A walking toy's crankshaft needs a piece at each end that carries a leg round; the right one also rocks the arms. Distances are outward from the toy's centre plane.

- Shaft seat: 1.7 mm diameter with a flat 0.3 mm deep, from a shoulder at 5.85 to 8.0, where its end is riveted to a 2.4 mm head. The flats at both ends face the same way.
- Motor plate's outer face: 5.7.
- Leg: 0.5 mm plate from 6.7 to 7.2 with a 6.6 mm hole. It must circle at 1.6 mm radius, the two legs half a turn apart, and not slip off.
- Arm lever, right side only: a fork 2.0 mm wide from 9.5 to 10.3, to be driven at 2.6 mm radius in the leg's direction. It swings about a rod 12.1 mm from the crankshaft, and the two arms on that rod slip at about 25 N mm each.
- Torque up to 7.5 N mm when the toy is held; 2 to 3 turns a second.
- 40,000 a year, at toy cost.

Bore, eccentric and pin lie on three different centres, which makes turning slow. In die-cast zinc they come out of one mould, and at 40,000 a year I want a single mould for both sides. The flat in the bore is parallel to the throw, so the same casting turned over stands half a turn round. The left one carries an idle pin, which costs a little zinc.

The eccentric is 6.4 mm, 0.1 mm a side less than the leg's hole. With 1.6 mm throw, 0.7 mm of zinc remains behind the shaft. An 8.2 mm flange, 0.7 mm thick, keeps the leg on with 0.1 mm of play.

The pin is 1.8 mm and stands 2.9 mm out, past the fork. Stalled with the fork in line with the throw, it takes 7.5 / 2.6 = 2.9 N. Near the ends of the fork's swing the crank wedges it harder, until both arms slip: at most 2 x 25 / (12.1 - 2.6) = 5.3 N. At 1.9 mm from the pin's root that is about 18 MPa, which zinc bears easily. It clears the shaft's riveted head by 0.5 mm.

CAD program (build123d, mm):

```python
"""Crank. An eccentric that the leg hangs on, with a flange that keeps the leg on and a pin for the arm lever."""

from build123d import *

PLATE = 0.5
LAP = 0.05  # how much wider the bore is than the shaft's seat
LEG_X = 6.7
THROW, ARM_THROW = 1.6, 2.6
FRAME_X = 5.2
PLAY = 0.1
END_FLOAT = 0.15
CRANK_SEAT_D = 1.7
CRANK_FLAT = 0.3
SHEAVE_D, CRANK_FLANGE, ARM_PIN = 6.4, (8.2, 0.7), (1.8, 2.9)
CRANK_X, LEG_OUT = FRAME_X + PLATE + END_FLOAT, LEG_X + PLATE + PLAY  # the crank's inner face; the flange's inner face


def rounded(width, height, radius):
    with BuildSketch() as sketch:
        if 2 * radius < min(width, height):
            RectangleRounded(width, height, radius)
        elif width == height:
            Circle(radius)
        else:
            SlotOverall(max(width, height), min(width, height), rotation=90 * (height > width))
    return sketch.sketch


def disc(diameter):
    return rounded(diameter, diameter, diameter / 2)


def pad(plane, sketch, start, end, mode=Mode.ADD):
    extrude(plane.offset(start) * sketch, amount=end - start, dir=plane.z_dir, mode=mode)


def cut(plane, sketch, start, end):
    pad(plane, sketch, start, end, Mode.SUBTRACT)


CRANK_FACE = LEG_OUT + CRANK_FLANGE[1]


def crank_seat(play=0):
    """Its flat is parallel to the throw, so two like cranks stand half a turn apart."""
    with BuildSketch() as seat:
        Circle((CRANK_SEAT_D + play) / 2)
        with Locations((0, (CRANK_SEAT_D + play) / 2 - CRANK_FLAT)):
            Rectangle(2 * CRANK_SEAT_D, CRANK_SEAT_D, align=(Align.CENTER, Align.MIN), mode=Mode.SUBTRACT)
    return seat.sketch


with BuildPart() as crank:
    pad(Plane.XY, Pos(THROW, 0) * disc(SHEAVE_D), CRANK_X, LEG_OUT)
    pad(Plane.XY, Pos(ARM_THROW, 0) * disc(ARM_PIN[0]), LEG_OUT, CRANK_FACE + ARM_PIN[1])
    ends = crank.faces().sort_by(Axis.Z)
    chamfer(ends[0].edges() + ends[-1].edges(), 0.3)
    pad(Plane.XY, Pos(THROW, 0) * disc(CRANK_FLANGE[0]), LEG_OUT, CRANK_FACE)
    cut(Plane.XY, crank_seat(LAP), CRANK_X, CRANK_FACE)

result = crank.part
```
